For ten minutes in air at 200 °C, this part must keep heat from the underside of a quadcopter's electronics; it carries only itself. Measured from the centre of the level seam where it meets the upper shell, the shared outline has corners at (±71, ±76) and (±54, ±118) mm, the ground is 44 mm below, and the chassis inside, 111 x 188 mm, reaches down 18.9 mm and hangs the part from a flat frame bonded to its floor. Four 14 mm spars enter at seam level, aimed inward from (±150, ±150) at 35° to the cross axis: along each, the arm cover's tongue, 22 wide and 14 deep, ends at 111 mm, a foam seal needs a 20 mm bore up to 116, a 21 mm collar follows, and a root block 30 wide and 15.5 deep starts at 124.5. The cover's flange, 38.5 long from the side corner and 18 deep, sinks 4.4 mm into the corner face. A 2.5 mm temperature probe passes the floor at (35, 29) and a 2 mm air tube at (-33, 8); 100 are needed a year.

Insulation with almost no load calls for the lightest poor conductor that can be shaped: polyimide aerogel foam, cast in a mould and sprayed with white silicone paint, which closes its pores. The paint does little against radiant heat here: white reflects sunlight, but absorbs about nine tenths of the long waves that surroundings at 200 °C send out. The walls have 1° of draft or more from the seam, so it draws in one direction.

Away from the arm sockets, the side and end walls are 14.5 to 15 mm thick. The floor lies 19.5 mm below the seam, just under the chassis's screws. The outside rises toward its edges and is stepped up in the middle, where 10 mm of foam remains; the lowest faces clear the ground by 12 mm. Along the lower side edges the sloping flank leaves only about 5.7 mm, the weakest place for heat.

Half of each arm's socket is moulded in: recesses for flange and tongue, seal bore and root-block pocket, with 0.3 mm beside and under the tongue. Two small holes take probe and air tube.

The part in FreeCAD (millimetres):

```python
"""Belly. z = 0 is the ground; the centre of the seam, from which the brief measures, lies at z = 44."""

import math
import FreeCAD as App
import Part
from FreeCAD import Vector

ROTOR = 150  # half the rotor spacing
SEAM = 44  # height of the spars and of the seam round the insulation
ARM_ANGLE = 35
DRAFT = 1
GAP = 0.3  # between castings
ARMS = [App.Placement(Vector(sx * ROTOR, sy * ROTOR, SEAM), App.Rotation(Vector(0, 0, 1), heading)) for sx, sy, heading in ((-1, -1, ARM_ANGLE), (1, -1, 180 - ARM_ANGLE), (1, 1, 180 + ARM_ANGLE), (-1, 1, -ARM_ANGLE))]
HANDS = [1, -1, 1, -1]  # diagonal arms are alike; 1: the middle of the body lies on the arm's +y side
BODY_PLAN, BODY_EDGE = ((71, 76), (54, 118)), 5
ROOM_PLAN, ROOM_CORNER = ((56.5, 73), (44, 103)), 4  # walls of 14.5 at the sides and 15 at the ends
KEEL = [(80, 31), (45, 12)]  # half the belly's section
KEEL_END = [(125, 25), (106, 10)]
KEEL_STEP, KEEL_STEP_WIDTH = 2.5, 72
BELLY_FLOOR = 24.5
ARM_HALF_DEPTH = 18
ROOT_FLANGE, ROOT_DEPTH = (-38, 0.5), (0.4, 4.4)  # an arm cover's flange, along and into the corner facet
SPIGOT_WIDTH, SPIGOT_HALF_DEPTH, SPIGOT_END = 22, 14, 111  # an arm cover's tongue in the body wall
ROOT_HOLE = 20
SNOUT_AT, SNOUT_D = 117, 21
BREAK_FLANGE = 1
BLOCK_HALF = 15.5
BLOCK_SIDE = 15
BLOCK_FRONT = 124.5
STATIC_PORT = (-33, 8)
STATIC_D = 2
PROBE_D = 2.5
AIR_PROBE = (35, 29)


def both_sides(half):
    return [*half, *((-u, v) for u, v in reversed(half))]


def octagon(plan):
    (a, b), (c, d) = plan
    return [Vector(x, y, 0) for x, y in ((a, -b), (a, b), (c, d), (-c, d), (-a, b), (-a, -b), (-c, -d), (c, -d))]


def corners(points):
    """Each corner of an outline, with the directions of the two sides that leave it."""
    around = zip(points[-1:] + points[:-1], points, points[1:] + points[:1])
    return [(p, (before - p).normalize(), (after - p).normalize()) for before, p, after in around]


def inset(points, distance):
    """A convex outline with all its sides moved inwards."""
    return [p + (u + v) * (distance / u.cross(v).Length) for p, u, v in corners(points)]


def rounded_outline(points, radius):
    arcs = []
    for (p, u, v), centre in zip(corners(points), inset(points, radius)):
        to_centre = centre - p
        middle = centre + (p - centre).normalize() * radius
        arcs.append((p + u * u.dot(to_centre), middle, p + v * v.dot(to_centre)))
    edges = []
    for arc, following in zip(arcs, arcs[1:] + arcs[:1]):
        edges.append(Part.Arc(*arc).toShape())
        edges.append(Part.LineSegment(arc[2], following[0]).toShape())
    return Part.Wire(edges)


def drafted(points, z, height, radius=0):
    """A plan raised from z, or hung from it if height is negative, that narrows as it goes."""
    narrowing = abs(height) * math.tan(math.radians(DRAFT))
    base = [p + Vector(0, 0, z) for p in points]
    tip = [p + Vector(0, 0, z + height) for p in inset(points, narrowing)]
    if radius:
        return Part.makeLoft([rounded_outline(base, radius), rounded_outline(tip, radius - narrowing)], True, True)
    walls = zip(base, base[1:] + base[:1], tip[1:] + tip[:1], tip)
    faces = [Part.Face(Part.makePolygon([*face, face[0]])) for face in (base, tip, *walls)]
    return Part.makeSolid(Part.makeShell(faces))


def pad(x0, x1, y0, y1):
    return [Vector(x0, y0, 0), Vector(x1, y0, 0), Vector(x1, y1, 0), Vector(x0, y1, 0)]


def prism(points, direction):
    return Part.Face(Part.makePolygon([*points, points[0]])).extrude(direction)


def body_half(section, end, side):
    """The body's outside above (1) or below (-1) the seam."""
    across = both_sides([(section[0][0], SEAM - side), *section])
    along = both_sides([(end[0][0], SEAM - side), *end])
    half = drafted(octagon(BODY_PLAN), SEAM, side * 100)
    half = half.common(prism([Vector(x, -130, z) for x, z in across], Vector(0, 260, 0)))
    half = half.common(prism([Vector(-130, y, z) for y, z in along], Vector(260, 0, 0)))
    half = half.removeSplitter()
    return half.makeFillet(BODY_EDGE, [e for e in half.Edges if abs(e.CenterOfMass.z - SEAM) > 1])


def on_facet(along, into):
    """A point of the body's corner facet, from its side corner, in the frame of an arm."""
    side, end = (ARMS[0].inverse().multVec(Vector(-x, -y, SEAM)) for x, y in BODY_PLAN)
    heading = (side - end).normalize()
    return side + heading * along + Vector(heading.y, -heading.x, 0) * into


def facet_patch(start, end, outer, inner):
    return [on_facet(start, outer), on_facet(start, inner), on_facet(end, inner), on_facet(end, outer)]


def arm_sockets():
    """What each arm takes out of the body wall: the cover's flange and tongue, the seat of its seal, and room for the root block."""
    recess = drafted(facet_patch(ROOT_FLANGE[0] - GAP, ROOT_FLANGE[1] + GAP, -3, ROOT_DEPTH[1] + GAP), 0, -(ARM_HALF_DEPTH + GAP))
    shared = [
        drafted(pad(90, SPIGOT_END + 2 * GAP, -SPIGOT_WIDTH / 2 - GAP, SPIGOT_WIDTH / 2 + GAP), 0, -(SPIGOT_HALF_DEPTH + GAP), 1),
        along_x(ROOT_HOLE, SPIGOT_END, SNOUT_AT),
        drafted(pad(SNOUT_AT - BREAK_FLANGE - GAP, 132, -SNOUT_D / 2 - 1.5, SNOUT_D / 2 + 1.5), 0, -(SNOUT_D / 2 + 1), 1),
        drafted(pad(BLOCK_FRONT - 1.5, 132, -BLOCK_SIDE - 1.5, BLOCK_SIDE + 1.5), 0, -(BLOCK_HALF + 1), 1),
    ]
    sockets = []
    for arm, hand in zip(ARMS, HANDS):
        flange = recess if hand > 0 else recess.mirror(Vector(0, 0, 0), Vector(0, 1, 0))
        sockets += [shape.transformed(arm.toMatrix()) for shape in (flange, *shared)]
    return sockets


def belly_room():
    room = [drafted(octagon(ROOM_PLAN), SEAM, BELLY_FLOOR - SEAM, ROOM_CORNER)]
    room += arm_sockets()
    for (x, y), d in ((AIR_PROBE, PROBE_D), (STATIC_PORT, STATIC_D)):  # for the air thermocouple and the barometer's port
        room.append(Part.makeCylinder(d / 2 + 0.1, 15, Vector(x, y, BELLY_FLOOR - 15)))
    return room


def along_x(d, x0, x1, y=0, z=0):
    """A round bar or bore that lies along x."""
    return Part.makeCylinder(d / 2, x1 - x0, Vector(x0, y, z), Vector(1, 0, 0))


belly = body_half(KEEL, KEEL_END, -1)

step_bottom = KEEL[-1][1] - KEEL_STEP
step_half = (KEEL_STEP_WIDTH + 20) / 2
step_slope = 2 * KEEL_STEP / math.tan(math.radians(12))
step = both_sides([(step_half, step_bottom), (step_half - step_slope, step_bottom + 2 * KEEL_STEP)])
belly = belly.cut(prism([Vector(x, -130, z) for x, z in step], Vector(0, 260, 0)))

for space in belly_room():
    belly = belly.cut(space)

result = belly.removeSplitter()
Part.show(result)
```
